The last gear in a small robot car's drive turns the wheel shaft. We need 60,000 a year.

Measure z along the shaft from the gear case's joint, positive toward the wheel. The shaft offers a seat from z −7.5 to −5.2: 7.6 mm round with flats 5.8 mm apart. Beyond it, toward the wheel, the shaft is 6.5 mm round. The gear is pushed on from the other end and must stay put without a fastener.

It is driven by a nylon pinion of 14 teeth, module 0.5, 20°, profile shift +0.2, on an axis 11.5 mm away. That pinion runs from z −7.5 to −4.8. Another gear turns on the same shaft from z −5.1, so nothing may stand proud on that side. The case is at z −7.6.

Torque is 0.03 N m running and 0.08 N m with the wheel stalled. It runs greased, indoors.

Centres of 11.5 mm at module 0.5 call for 46 teeth in the pair, so this gear has 32. Its profile shift is −0.2, which cancels the pinion's and keeps the standard centres.

I mould it in acetal, which runs well against the nylon pinion. It fills the seat's full 2.3 mm. At stall the teeth carry 0.08 N m / 8 mm = 10 N. With a form factor of about 0.33 that is 10/(2.3 × 0.5 × 0.33) = 26 MPa at the root, which acetal takes.

The bore follows the seat and is 0.04 mm smaller, so it presses on, and the flats carry the torque. The mouth that meets the shaft first has a 0.3 mm chamfer. That leaves hardly any stop against the 6.5 mm round, so the press sets the depth.

Only 0.1 mm separates it from the next gear. The gate therefore sits in a well 0.5 mm deep, where its stub can't rub.

The part in CadQuery (millimetres):

```python
"""Output gear."""

from math import acos, cos, hypot, pi, radians, sin, tan
import cadquery as cq

SMALL_LEAD_IN = 0.3
MODULE, PRESSURE_ANGLE, BACKLASH, ROOT_FILLET = 0.5, 20, 0.08, 0.12
FULL_TOOTH = (1, 1.25)
OUTPUT_WHEEL = (32, -0.2)
END_PLAY = 0.1
PRESS = 0.04
THRUST_Z = -7.6
OUTPUT_Z = (THRUST_Z + END_PLAY, -5.2)
GATE_WELL = (2, 0.5)  # sinks a gate's stub below the face
OUTPUT_GATE_R = 5.7
GEAR_SEAT_D, GEAR_SEAT_AF = 7.6, 5.8


def polar(radius, angle):
    return radius * cos(angle), radius * sin(angle)


def level(z):
    return cq.Workplane("XY", origin=(0, 0, z))


def flatted(diameter, across_flats, z, height):
    """A round bar with two flats toward y."""
    slab = level(z).rect(2 * diameter, across_flats).extrude(height)
    return level(z).circle(diameter / 2).extrude(height).intersect(slab)


def half_tooth(gear, radius):
    """Half the angle that an involute tooth takes at a radius."""
    teeth, shift = gear
    pressure = radians(PRESSURE_ANGLE)
    roll = acos(min(MODULE * teeth / 2 * cos(pressure) / radius, 1))
    return (pi / 2 + 2 * shift * tan(pressure) - BACKLASH / MODULE / 2) / teeth + tan(pressure) - pressure - tan(roll) + roll


def toothed_wheel(gear, z, height, depth=FULL_TOOTH):
    teeth, shift = gear
    pitch_r = MODULE * teeth / 2
    tip, root = pitch_r + MODULE * (depth[0] + shift), pitch_r - MODULE * (depth[1] - shift)
    foot = max(root, pitch_r * cos(radians(PRESSURE_ANGLE)))
    middle = (foot + tip) / 2
    half_foot, half_middle, half_tip = [half_tooth(gear, r) for r in (foot, middle, tip)]
    pitch = 2 * pi / teeth

    outline = level(z).moveTo(*polar(root, -half_foot))
    for i in range(teeth):
        a = i * pitch
        outline = (
            outline.lineTo(*polar(foot, a - half_foot))
            .threePointArc(polar(middle, a - half_middle), polar(tip, a - half_tip))
            .lineTo(*polar(tip, a + half_tip))
            .threePointArc(polar(middle, a + half_middle), polar(foot, a + half_foot))
            .lineTo(*polar(root, a + half_foot))
            .threePointArc(polar(root, a + pitch / 2), polar(root, a + pitch - half_foot))
        )
    return (
        outline.close()
        .extrude(height)
        .edges("|Z")
        .filter(lambda e: hypot(e.Center().x, e.Center().y) < root + 0.01)
        .fillet(ROOT_FILLET)
    )


def gate_well(radius, z):
    return cq.Workplane("YX", origin=(radius, 0, z)).circle(GATE_WELL[0] / 2).extrude(GATE_WELL[1], taper=10)


height = OUTPUT_Z[1] - OUTPUT_Z[0]
result = (
    toothed_wheel(OUTPUT_WHEEL, OUTPUT_Z[0], height)
    .cut(flatted(GEAR_SEAT_D - PRESS, GEAR_SEAT_AF - PRESS, OUTPUT_Z[0], height))
    .faces(">Z")
    .edges()
    .filter(lambda e: hypot(e.Center().x, e.Center().y) < GEAR_SEAT_D / 2)
    .chamfer(SMALL_LEAD_IN)
    .cut(gate_well(OUTPUT_GATE_R, OUTPUT_Z[1]))
)
```
